Between two brass seats of 2.02 mm bore, with faces 5.9 mm apart, a servo needs a pinion that turns with its own wheel and drives the next one. Each seat is 2.0 mm deep. The lower seat's face is the datum.

The next wheel lies from 3.2 to 5.6 mm above it, 9.2 mm off the axis: 37 teeth, module 0.4, 20 degrees, shift −0.55, 15.15 mm over the tips. The ratio is 37 to 9. At stall the mesh carries 96 N, both ways.

The pinion's own wheel has a hub from 0.4 to 2.7 mm above the datum, in which a toothed hole of up to 4.2 mm can be broached. It brings 0.19 N m.

Speed reaches about 820 rpm, greased. Allow some end float. We make 50,000 servos a year, one pinion in each.

With 9 teeth of module 0.4 the roots are only 3.04 mm across. A 2 mm bore would leave a wall of 0.5 mm, so the pinion is solid and has its own journals.

It is turned from 16MnCr5 bar, hobbed and case-hardened, and the 2.0 mm journals are ground afterwards, for 0.02 mm of play. Each is 1.8 mm long. The upper one takes about 75 N; at a lever of 1 mm that is 75 / 0.785 = 96 MPa.

Thrust collars of 2.9 mm, just under the root diameter, keep the tooth ends off the brass. End float is 0.15 mm.

A shift of +0.55 avoids undercut. The lower 2.5 mm of the teeth are turned down to 4.23 mm over the tips and pressed into the wheel's toothed hole, so the torque needs no key. The full teeth above run on for 2.95 mm and cover the next wheel's face.

The model, in CadQuery:

```python
"""Second pinion. It is solid, and one with its two journals.

z = 0 is the lower end of its teeth, drawn 0.2 mm above the lower seat's face.
PINION_2_Z and BELL_Z (the wheel's hub) count from the servo's rear face; there the lower seat's face lies at 30.3.
"""

import math
import cadquery as cq

LEAD_IN = 0.3
PINION_2 = (0.4, 9, 0.55, 4.75, 20)  # module, teeth, shift, tip, angle
BACKLASH = 0.02  # off each gear's teeth
JOURNAL_D = 2.0
PRESS = 0.03  # on the diameter, metal in metal
EDGE, BORE_LEAD = 0.1, 0.2
PINION_2_Z = (30.5, 35.95)
BELL_Z = (30.7, 33.0)
JOURNAL_L, COLLAR_D, COLLAR_L = 1.8, 2.9, 0.15
SOCKET_2 = (3.5, 4.2)


def span(faces):
    return faces[1] - faces[0]


def polar(r, angle):
    return (r * math.cos(angle), r * math.sin(angle))


def half_tooth(gear, r):
    """Half the angle that an involute tooth takes up at radius r."""
    module, teeth, shift, _, angle = gear
    pressure, pitch_d = math.radians(angle), module * teeth
    thickness = module * (math.pi / 2 + 2 * shift * math.tan(pressure)) - BACKLASH
    roll = math.acos(min(1.0, pitch_d / 2 * math.cos(pressure) / r))
    return thickness / pitch_d + math.tan(pressure) - pressure - math.tan(roll) + roll


def root_d(gear):
    module, teeth, shift, _, _ = gear
    return module * (teeth - 2.5 + 2 * shift)


def gear_outline(gear):
    """The gear's outline, with a tooth on +x and rounded roots."""
    module, teeth, _, tip_d, angle = gear
    root, tip, pitch = root_d(gear) / 2, tip_d / 2, 2 * math.pi / teeth
    clear = root + 0.2 * module
    foot = max(clear, module * teeth / 2 * math.cos(math.radians(angle)))
    middle = (foot + tip) / 2
    wide, mid, narrow = (half_tooth(gear, r) for r in (foot, middle, tip))
    outline = cq.Workplane("XY").moveTo(*polar(clear, -wide))
    for a in (k * pitch for k in range(teeth)):
        if foot > clear:
            outline = outline.lineTo(*polar(foot, a - wide))
        outline = (
            outline.threePointArc(polar(middle, a - mid), polar(tip, a - narrow))
            .threePointArc(polar(tip, a), polar(tip, a + narrow))
            .threePointArc(polar(middle, a + mid), polar(foot, a + wide))
        )
        if foot > clear:
            outline = outline.lineTo(*polar(clear, a + wide))
        outline = outline.threePointArc(polar(root, a + pitch / 2), polar(clear, a + pitch - wide))
    return outline.close()


def turned(profile):
    """A round piece, from the (diameter, z) corners of its half section."""
    points = [(d / 2, z) for d, z in profile]
    return cq.Workplane("XZ").polyline(points).close().revolve(360, (0, 0, 0), (0, 1, 0))


def pinion_profile(gear, length, socket, stub):
    """A pinion's blank as (diameter, z); the stub that is pressed into its wheel starts at z = 0, with a lead-in."""
    tip = gear[3]
    d = socket[1] + PRESS
    return [(d - 2 * BORE_LEAD, 0), (d, LEAD_IN), (d, stub), (tip, stub),
            (tip, length - EDGE), (tip - 2 * EDGE, length)]


def journal_profile(face, way):
    """One of the two journals with its thrust collar, from the pinion's face outward."""
    shoulder, end = face + way * COLLAR_L, face + way * (COLLAR_L + JOURNAL_L)
    return [(COLLAR_D, face), (COLLAR_D, shoulder), (JOURNAL_D, shoulder), (JOURNAL_D, end - way * BORE_LEAD), (JOURNAL_D - 2 * BORE_LEAD, end)]


PINION_2_BLANK = [*journal_profile(0, -1)[::-1], *pinion_profile(PINION_2, span(PINION_2_Z), SOCKET_2, BELL_Z[1] - PINION_2_Z[0]),
                  *journal_profile(span(PINION_2_Z), 1)]

start, end = PINION_2_BLANK[0][1], PINION_2_BLANK[-1][1]
teeth = gear_outline(PINION_2).extrude(end, both=True)

result = turned([(0, start), *PINION_2_BLANK, (0, end)]).intersect(teeth, clean=True)
```
